The lid of a benchtop thermal cycler is held shut by a hook, and this is the piece the hook catches. In mm: x from the centre plane, y rearward, z above the bench.

- It stands on a steel chassis at z 153, on two M4 screws at (±14, -68).
- The hook is about 41 wide and comes from behind. It needs a catch face at z 187, with 3 mm of overlap. It turns on the lid about y -51.5, z 200.
- The hook must bear 1 mm behind that pivot, so that the load pulls it shut.
- With the lid clamped, the hook pulls straight up with 130 N. At each closing its ramp rides over the edge.
- The plastic housing is lowered over this part afterwards. Its opening is 48 wide and reaches back to y -50.

Yearly need: 1,500. Spilled water or ethanol may reach it.

The hook pulls up 17.5 mm behind the screws, so the foot bends most. 130 x 17.5 = 2,275 N mm acts on the 37 mm of sheet left beside the two screw holes. At 2 mm thick that is 92 MPa, about a quarter of the yield strength of S355.

The part is a Z of laser-cut sheet with two bends: foot, upright and a lip pointing to the rear. The lip's underside lies at z 187 and its edge at y -50.5. That edge is where the hook bears, 1 mm behind the pivot. A lip 1 mm shorter would lose this closing moment, and one 1 mm longer would foul the housing as it is lowered.

At 46 mm it is wider than the hook, so some sideways play in the lid does no harm, and it still passes the 48 mm opening. The 4.5 mm holes leave the M4 screws a little room to set it square. Tumbling takes the burr off the edge, and zinc protects it from spills.

CAD program (build123d, mm):

```python
"""Keeper. The hook catches under its lip"""

from build123d import *

SHEET = 2
KEEPER_SCREWS = [(s * 14, -68) for s in (1, -1)]
BLOCK_TOP = 170.5
BLOCK_H = 13
BLOCK_Z = BLOCK_TOP - BLOCK_H
PELTIER_H = 4
PAD_H = 2.5
PAD_Z = BLOCK_Z - PELTIER_H
SINK_TOP = PAD_Z - PAD_H
HOOK_X = 21
CATCH_Z = 187
KEEPER_Y = -59
LIP_Y = -50.5


def folded(plane, points, start, end, t=SHEET):
    """Sheet along its middle line, bent square at an inside radius of one thickness."""
    points = [Vector(p) for p in points]
    ways = [(b - a).normalized() for a, b in zip(points, points[1:])]
    left = [Vector(-w.Y, w.X) * t / 2 for w in ways]
    with BuildPart() as p:
        with BuildSketch(plane.offset(start)):
            with BuildLine():
                for side in (1, -1):
                    here = points[0] + left[0] * side
                    for corner, a, b, before, after in zip(points[1:], ways, ways[1:], left, left[1:]):
                        Line(here, corner - a * 1.5 * t + before * side)
                        here = corner + b * 1.5 * t + after * side
                        TangentArc(corner - a * 1.5 * t + before * side, here, tangent=a)
                    Line(here, points[-1] + left[-1] * side)
                for i in (0, -1):
                    Line(points[i] + left[i], points[i] - left[i])
            make_face()
        extrude(amount=end - start, dir=plane.z_dir)
    return p.part


def bore(places, d, depth=8):
    """Drills through the sheet that lies at each place."""
    with Locations(*places):
        Cylinder(d / 2, depth, mode=Mode.SUBTRACT)


foot, lip = SINK_TOP + SHEET + SHEET / 2, CATCH_Z + SHEET / 2
with BuildPart() as p:
    add(folded(Plane.YZ, [(KEEPER_Y - 15, foot), (KEEPER_Y, foot), (KEEPER_Y, lip), (LIP_Y, lip)], -HOOK_X - 2, HOOK_X + 2))
    bore([Pos(x, y, foot) for x, y in KEEPER_SCREWS], 4.5)

result = p.part
```
